- Body of a disposable 60 mL hand syringe: holds the liquid, shows its volume, guides the plunger. 10 million a year.
- Datum: the plane where the stopper's front edge rests when empty; distances run back from it.
- Stopper: oiled rubber, two ribs 27.5 mm across when free, needing 2.5 to 3% squeeze on diameter; 20° conical crown, edge radius 1 mm.
- Rod: 25.6 mm across. Two lugs, 26.4 mm across and 10 mm wide, have their rear faces 16.4 mm back; they must snap in once, then stop the plunger 3 mL or more past full. Thumb disc's front 153.6 mm back; leave 12 mm for fingers.
- Tip: ISO 80369-7 male lock; cone 3.97 mm at its end, 6% taper, 2.1 to 2.57 mm proud; two-start thread, 5 mm lead, 8 mm root, 7 mm crest.
- Loads: 3 bar; 190 N on the finger grip; 68 N plunger pull.
- Lines per mL and quarter ounce (7.39 mL).
- Within 60 x 40 mm across; must not roll.
- Ethylene oxide; 0 to 45 °C.

The ribs ask for a 26.7 mm bore, which makes 60 mL 107.2 mm long. I injection mould the barrel in clear medical polypropylene. Normal draft of 0.5° would open the 139 mm bore by 2.4 mm and lose the seal, so it widens by only 0.15 mm toward the mouth.

A 25.9 mm bead near the mouth overlaps the lugs by 0.25 mm a side and stops them 9 mm past full. The 1.5 mm wall springs oval to let them in; at 3 bar it sees only 2.7 MPa. The mouth opens to 27.85 mm to take the free ribs.

The shoulder copies the stopper's 20° cone, so little liquid stays. The thread is too deep to strip and needs an unscrewing core. Scale lines are grooves 0.1 mm deep for ink, shallow enough to strip from a seamless cavity. Bare lines for two scales side by side would let a dose be misread, so I have figures 3 mm high printed in the same ink: 10 to 60 at every 10 mL, 1 and 2 at the whole ounces. "mL" and "oz" head the scales from just behind the zero line, as the shoulder begins right past it. The barrel is flame-treated first, since ink holds poorly on bare polypropylene. Lines stand 1.8 mm apart, so a figure printed within 0.5 mm of its place still points to its own line. The flange is 52 x 34 mm, with flats against rolling and a 1.5 mm fillet at its loaded root.

CAD program (build123d, mm):

```python
"""Barrel. Origin in the middle of the mouth, tip toward +z, scale toward -y."""

from math import pi, radians, tan
from build123d import *

BORE = 26.7  # at the zero line
WALL = 1.5
BORE_LENGTH = 139  # mouth to the zero line, where the shoulder begins
TAPER = 0.15  # the tube is this much wider at its mouth, inside and out: all the draft that the seal bears
SLOPE = tan(radians(20))  # of the shoulder and of the stopper's crown
SHOULDER_WALL = 1.8  # along the axis
SHOULDER_ROUND = 1.5
INSIDE_ROUND = 1  # keeps the corner from yielding at three times the test pressure
MOUTH_LEAD, MOUTH_DEPTH = 0.5, 1.2  # lead-in for the stopper, from which a gentle ramp rises to the bead
BEAD_AT = 5
BEAD_BORE = 25.9  # retaining bead; the tube springs oval as the rod's lugs pass it
BEAD_LAND, BEAD_BACK = 1, 0.7  # its back stands at 34 degrees
FLANGE_SPAN, FLANGE_THICK, WING_THICK = 52, 3, 2  # the wings thin toward their tips
FLANGE_WIDTH, FLANGE_FLAT, WING_WIDTH = 34, 20, 18  # the flats stop it rolling
FLANGE_CORNER, FLANGE_ROUND, ROOT_ROUND = 8, 0.5, 1.5
LUER_TIP, LUER_TAPER, LUER_LENGTH = 3.97, 0.06, 10
LUER_BORE = 2.1  # at the tip
LUER_PROUD = 2.2
LUER_ROUND = 0.25
THREAD_D, THREAD_CREST_D = 8, 7
THREAD_PITCH, THREAD_STARTS = 2.5, 2  # right hand, lead 5
THREAD_BASE, THREAD_FLANK = 0.9, 25  # each start is a trapezoidal ridge, 0.43 wide at its crest
THREAD_SETBACK = 0.3  # under the collar's rim
COLLAR_D, COLLAR_ROUND = 9.7, 0.6
COLLAR_FLOOR = 144.7
CAPACITY = 60  # mL
QUARTER_OUNCE = 7.39  # mL
TICK_WIDTH, TICK_DEPTH, TICK_FLANK = 0.5, 0.1, 35
ML_START, ML_END, FIVE_END, TEN_END = -7, -0.5, 2.8, 6.7
OUNCE_START, OUNCE_END = -11, -7.6
# Printed, so not modelled: figures 3 high, upright with the tip up and centred on their lines' height;
# 10 to 60 start at x = 7.2, 1 and 2 (ounces) end at x = -11.5. The units are centred at z = 136:
# "mL" starts at x = 7.2, "oz" stands between OUNCE_START and OUNCE_END
DRAFT = 0.5  # on the collar and the outlet
ML = 1000 / (pi * BORE**2 / 4)  # travel for 1 mL; the taper adds 0.4% at full scale
OUTSIDE = BORE + 2 * WALL
TIP_AT = COLLAR_FLOOR + LUER_LENGTH
COLLAR_TOP = TIP_AT - LUER_PROUD


def tube(d, z):
    """The point at height z on the face of the tube that has diameter d at the zero line."""
    return (d + TAPER * (1 - z / BORE_LENGTH)) / 2, z


def cone(d, base):
    """The point at diameter d on a cone of the shoulder's slope that leaves the bore at height base."""
    return d / 2, base + (BORE - d) / 2 * SLOPE


def corners(sketch, *points):
    return [sketch.vertices().sort_by_distance(point)[0] for point in points]


def tick(ml, start, end):
    """The groove of one line of the scale, flat-floored to hold the ink."""
    flank = TICK_DEPTH / tan(radians(TICK_FLANK))
    with BuildPart() as groove:
        with BuildSketch(Plane.XZ):
            with Locations(tube(OUTSIDE, BORE_LENGTH - ml * ML)):
                Trapezoid(TICK_WIDTH + 2 * flank, 2 * TICK_DEPTH, TICK_FLANK, rotation=90)
        revolve(axis=-Axis.Z, revolution_arc=180)
        split(bisect_by=Plane.YZ.offset(start), keep=Keep.TOP)
        split(bisect_by=Plane.YZ.offset(end), keep=Keep.BOTTOM)
    return groove.part


def ticks():
    """The zero line, the millilitres and the quarter ounces."""
    lines = [tick(0, OUNCE_START, TEN_END)]
    for ml in range(1, CAPACITY + 1):
        lines.append(tick(ml, ML_START, ML_END if ml % 5 else FIVE_END if ml % 10 else TEN_END))
    for quarter in range(1, int(CAPACITY / QUARTER_OUNCE) + 1):
        lines.append(tick(quarter * QUARTER_OUNCE, OUNCE_START, OUNCE_END))
    return lines


def barrel_bore():
    """The room inside the barrel: lead-in, bead, bore, shoulder and outlet."""
    corner = cone(BORE, BORE_LENGTH)
    outlet = cone(LUER_BORE + 2 * LUER_LENGTH * tan(radians(DRAFT)), BORE_LENGTH)
    with BuildPart() as bore:
        with BuildSketch(Plane.XZ) as room:
            Polygon((0, 0), tube(BORE + 2 * MOUTH_LEAD, 0), tube(BORE, MOUTH_DEPTH),
                    (BEAD_BORE / 2, BEAD_AT), (BEAD_BORE / 2, BEAD_AT + BEAD_LAND),
                    tube(BORE, BEAD_AT + BEAD_LAND + BEAD_BACK), corner, outlet,
                    (LUER_BORE / 2, TIP_AT), (0, TIP_AT), align=None)
            fillet(corners(room, corner), INSIDE_ROUND)
            fillet(corners(room, outlet), LUER_ROUND)
        revolve(axis=Axis.Z)
    return bore.part


def lock_thread():
    """The ridges inside the collar, rooted in its wall; they run out into its floor, so that their core unscrews."""
    lead, depth = THREAD_PITCH * THREAD_STARTS, (THREAD_D - THREAD_CREST_D) / 2
    start, flank = COLLAR_FLOOR - THREAD_BASE, depth * tan(radians(THREAD_FLANK))
    with BuildPart() as ridge:
        with BuildLine():
            Helix(lead, 2 * lead, THREAD_D / 2, center=(0, 0, start))
        with BuildSketch(Plane.XZ):
            with Locations((THREAD_D / 2, start)):
                Trapezoid(THREAD_BASE + 2 * flank, 2 * depth, 90 - THREAD_FLANK, rotation=90)
        sweep(is_frenet=True)
        split(bisect_by=Plane.XY.offset(COLLAR_TOP - THREAD_SETBACK), keep=Keep.BOTTOM)
    return [Rot(0, 0, 360 * k / THREAD_STARTS) * ridge.part for k in range(THREAD_STARTS)]


shoulder = cone(OUTSIDE, BORE_LENGTH + SHOULDER_WALL)
collar_root = cone(COLLAR_D, BORE_LENGTH + SHOULDER_WALL)
collar_rim = (COLLAR_D / 2 - (COLLAR_TOP - collar_root[1]) * tan(radians(DRAFT)), COLLAR_TOP)
thread = [(THREAD_D / 2, COLLAR_TOP), (THREAD_D / 2, COLLAR_FLOOR)]
tip = (LUER_TIP / 2, TIP_AT)
tip_root = ((LUER_TIP + LUER_TAPER * LUER_LENGTH) / 2, COLLAR_FLOOR)
with BuildPart() as barrel:
    # Finger flange; its underside rises toward the wings' tips
    with BuildSketch() as plan:
        half = [(-FLANGE_SPAN / 2, WING_WIDTH / 2), (-FLANGE_FLAT / 2, FLANGE_WIDTH / 2),
                (FLANGE_FLAT / 2, FLANGE_WIDTH / 2), (FLANGE_SPAN / 2, WING_WIDTH / 2)]
        Polygon(*half, *[(-x, -y) for x, y in half], align=None)
        fillet(plan.vertices(), FLANGE_CORNER)
    extrude(amount=FLANGE_THICK, dir=(0, 0, 1))
    with BuildSketch(Plane.XZ):
        wing, rise = (FLANGE_SPAN - OUTSIDE) / 2, FLANGE_THICK - WING_THICK
        with Locations((OUTSIDE / 2, 0)):
            Polygon((0, 0), (2 * wing, 0), (2 * wing, 2 * rise), align=None)
    revolve(axis=Axis.Z, mode=Mode.SUBTRACT)
    rim = barrel.faces().filter_by(lambda face: abs(face.normal_at().Z) < 0.5)
    fillet(rim.edges().filter_by(Axis.Z, reverse=True), FLANGE_ROUND)
    # Tube, shoulder, collar and Luer cone
    with BuildSketch(Plane.XZ) as outside:
        Polygon((0, FLANGE_THICK), tube(OUTSIDE, FLANGE_THICK), shoulder, collar_root, collar_rim, *thread,
                tip_root, tip, (0, TIP_AT), align=None)
        fillet(corners(outside, shoulder), SHOULDER_ROUND)
        fillet(corners(outside, collar_root), COLLAR_ROUND)
        fillet(corners(outside, tip, tip_root, *thread, collar_rim), LUER_ROUND)
    revolve(axis=Axis.Z)
    fillet(barrel.faces().filter_by(Plane.XY).sort_by(Axis.Z)[1].inner_wires().edges(), ROOT_ROUND)
    add(lock_thread())
    add(barrel_bore(), mode=Mode.SUBTRACT)
    add(ticks(), mode=Mode.SUBTRACT)

result = barrel.part
```
